Five places at the end of our boom take the same pin, so we need 600 a year. It sits in 25 mm reamed holes in two 12 mm plates whose inner faces are 100 mm apart.

The hardest joint carries a cylinder that pushes with 62 kN. The load reaches the pin through two bushes of 25 mm bore, each 40 mm long, with their middles 29.5 mm either side of the centre. Some of the bushes run dry, and the joints stand in the rain.

The pin must not turn in the plates. An 8 mm keeper lies on the outside of the right plate, with a 25.4 mm round opening cut off by two flats 18.3 mm apart. A cap closes each end, held by one central M10 countersunk screw that reaches 17 mm into the pin.

Bending decides the steel. Half the load, 31 kN, acts 26.5 mm from the middle of its plate. That makes 0.82 kN m, or about 535 MPa in the pin. Structural steel would yield, so it is 42CrMo4, hardened and tempered.

The pin is turned, hard chromed and then ground to 24.95 mm over the chrome, which slides into the reamed plates. The chrome gives the dry bushes a smooth surface that does not rust.

It is 132 mm long: 124 mm across the plates, plus 8 mm that stands out into the keeper. Two flats, 18 mm apart, are milled on that end. They run 8.5 mm back, so the keeper seats against the plate without riding on the end of the flats. Each end has an M10 thread 22 mm deep, more than the cap's screw needs, and a 1 mm chamfer for entry.

The part in CadQuery (millimetres):

```python
"""Nose pin."""

import math
import cadquery as cq

PLATE_T = 12
INNER_W = 100
PIN_D = 25
PIN_PLAY = 0.05
KEEPER_T = 8
KEEPER_FLATS = 18
PITCH = {3: 0.5, 4: 0.7, 5: 0.8, 6: 1, 8: 1.25, 10: 1.5, 12: 1.75, 16: 2, 20: 2.5}


def tan(a):
    return math.tan(math.radians(a))


def tapped(m, depth):
    """A blind tapped hole, with the tapping drill's run-out and point."""
    core, end = (m - PITCH[m]) / 2, depth + 3 * PITCH[m]
    return (
        cq.Workplane("XZ")
        .polyline([(0, 0), (m / 2, 0), (m / 2, depth), (core, depth), (core, end), (0, end + core * tan(31))])
        .close()
        .revolve(360, (0, 0, 0), (0, 1, 0))
    )


FLATS_L = KEEPER_T + 0.5


def keyed_pin(grip, m=10):
    """Drawn upright on its left end. Its top, the right end, stands out of the plate, with two flats for the keeper."""
    length = grip + KEEPER_T
    flat_y = (KEEPER_FLATS + PIN_D) / 2
    flats = (
        cq.Workplane("XY", origin=(0, 0, length - FLATS_L))
        .pushPoints([(0, -flat_y), (0, flat_y)])
        .rect(PIN_D, PIN_D)
        .extrude(FLATS_L)
    )
    hole = tapped(m, 2 * m + 2)
    return (
        cq.Workplane("XY")
        .circle((PIN_D - PIN_PLAY) / 2)
        .extrude(length)
        .edges("%CIRCLE")
        .chamfer(1)
        .cut(flats)
        .cut(hole)
        .cut(hole.mirror("XY").translate((0, 0, length)))
    )


result = keyed_pin(INNER_W + 2 * PLATE_T)
```
